- Inner part of one arm of a spraying quadcopter; it also carries the antenna's mast.
- Distances run outwards along the arm from the drone's centre.
- Frame: two split clamps, 40 mm bore and 11 mm wide, at 100 and 157 mm. An M4 screw's tip comes down at 100 mm to lock the arm.
- Folding joint: a sleeve of 40.2 mm bore from 268 to 320 mm, with M4 screws from both sides at 278 and 309 mm.
- Mast clamp: 40 mm bore, 26 mm wide, at 222 mm, with a 3.8 mm peg from each side.
- Inside: a 12 mm conduit with the rotor's leads.
- Load: 147 N upwards at 750 mm.
- Pesticide mist outside the body.
- 2,000 a year.

Bending peaks at the outer clamp's edge, 162.5 mm out: 147 x 587.5 = 86,400 N mm. A 40 mm tube with a 1 mm wall has a section modulus of 1,165 mm³, so it carries 74 MPa. 6061-T6 yields at about 240, and the bore leaves ample room for the conduit.

Every hole keeps clear of that stress. The 4.1 mm locking hole is vertical but lies at 100 mm, where the inner clamp has taken the bending out. The holes at 222, 278 and 309 mm run sideways, at mid-height, where upward bending hardly loads the wall. They are 4.1 mm for the mast clamp's pegs and 4.5 mm for the joint's screws.

The tube runs from 88 to 320 mm: just past the inner clamp, and to the bottom of the sleeve, in which it is bonded. It is sawn, drilled in a jig so that all holes share one setting, and anodised.

CAD program (build123d, mm):

```python
"""Mast stub."""

import math
from build123d import *

DIAGONAL = 1500
ROTOR_R = DIAGONAL / 2
ARM_Z = 528  # height of the arm tubes' axes
ARM_D, TUBE_WALL = 40, 1.0
FOLD_R = 340
CLEAR = {3: 3.4, 4: 4.5, 5: 5.5}  # clearance holes for M3, M4, M5
BOTTOM_T = 2.66
PLATE_GAP = 50
DECK_LOW = ARM_Z - PLATE_GAP / 2
PLATE_UNDER = DECK_LOW - BOTTOM_T
ROOT_R = (100, 157)
STUB_FROM, KEY_HOLE = 88, 4.1  # a screw's tip keys each tube where it carries no bending
MAST_R, MAST_D, MAST_TOP = 222, 10, 627
LEG_D, LEG_WALL, BRACE_D = 20, 1.0, 16
LEG_LEAN, LEG_Y = 20, 71
SKID_Z = 14
SKID_L = 520
BRACE_AT = (184, 351)  # along the leg from the skid
CAP_END = 5
SKID_TEE = (LEG_D, 32, LEG_D, 46)
BRACE_TEE = (LEG_D, 40, BRACE_D, 28)
MAST_TEE = (ARM_D, 26, MAST_D, 42)
HANGER_HOLE = 6
PEG_HOLE = 4.1
PEG_IN = 8
BUTT_GAP = 0.5
HANGER_Y = (-LEG_Y, -33, 33, LEG_Y)  # the tank's screws, through the legs and the hangers
FORK_SEAT = -20
FORK_BOLTS = (-62, -31)
TUBE_SEAT = 35
TONGUE_KEY = 41
DOG_HOLE = 3.3
NECK_END = -62
POD_KEY = -75
HOLDER_PIN = -38
ROD_D, ROD_WALL, ROD_TOP, ROD_END, ROD_PIN = 15, 1, -26, -168, (3, 20)
LEG_TOP = (PLATE_UNDER - SKID_Z) / math.cos(math.radians(LEG_LEAN))  # from the skid to the bottom plate


def tube(d, wall, start, end, holes=()):
    """A length of tube along x, with holes right through: (x, "y" or "z", diameter)."""
    with BuildPart() as length:
        with BuildSketch(Plane.YZ.offset(start)):
            Circle(d / 2)
            Circle(d / 2 - wall, mode=Mode.SUBTRACT)
        extrude(amount=end - start)
        for x, along, size in holes:
            with Locations((x, 0, 0)):
                Cylinder(size / 2, 2 * d, rotation=(90 * (along == "y"), 0, 0), mode=Mode.SUBTRACT)
    return length.part


CROSS_END = LEG_Y - LEG_D / 2 - BUTT_GAP
CROSS_PEGS = [(side * (LEG_Y - BRACE_TEE[3] + PEG_IN), "z", PEG_HOLE) for side in (-1, 1)]
STUB = (ARM_D, TUBE_WALL, STUB_FROM, FOLD_R + FORK_SEAT)
STUB_HOLES = [(ROOT_R[0], "z", KEY_HOLE)] + [(FOLD_R + x, "y", CLEAR[4]) for x in FORK_BOLTS]
TUBES = {
    "stub": (*STUB, STUB_HOLES),
    "mast_stub": (*STUB, STUB_HOLES + [(MAST_R, "y", PEG_HOLE)]),
    "arm_tube": (ARM_D, TUBE_WALL, FOLD_R + TUBE_SEAT, ROTOR_R + NECK_END, [(FOLD_R + TONGUE_KEY, "y", DOG_HOLE), (ROTOR_R + POD_KEY, "z", KEY_HOLE)]),
    "leg": (LEG_D, LEG_WALL, LEG_D / 2 + BUTT_GAP, LEG_TOP, [(SKID_TEE[3] - PEG_IN, "y", PEG_HOLE), (BRACE_AT[0], "y", PEG_HOLE), (BRACE_AT[1], "y", HANGER_HOLE)]),
    "skid": (LEG_D, LEG_WALL, CAP_END - SKID_L / 2, SKID_L / 2 - CAP_END, [(x, "z", PEG_HOLE) for x in (-LEG_Y, LEG_Y)]),
    "brace": (BRACE_D, LEG_WALL, -CROSS_END, CROSS_END, CROSS_PEGS),
    "hanger": (BRACE_D, LEG_WALL, -CROSS_END, CROSS_END, [(x, "z", HANGER_HOLE) for x in HANGER_Y[1:3]]),
    "drop_rod": (ROD_D, ROD_WALL, -ROD_TOP, -ROD_END, [(-HOLDER_PIN, "y", ROD_PIN[0])]),
    "mast": (MAST_D, LEG_WALL, ARM_D / 2, MAST_TOP - ARM_Z, [(MAST_TEE[3] - PEG_IN, "z", PEG_HOLE)])}

result = tube(*TUBES['mast_stub'])
```
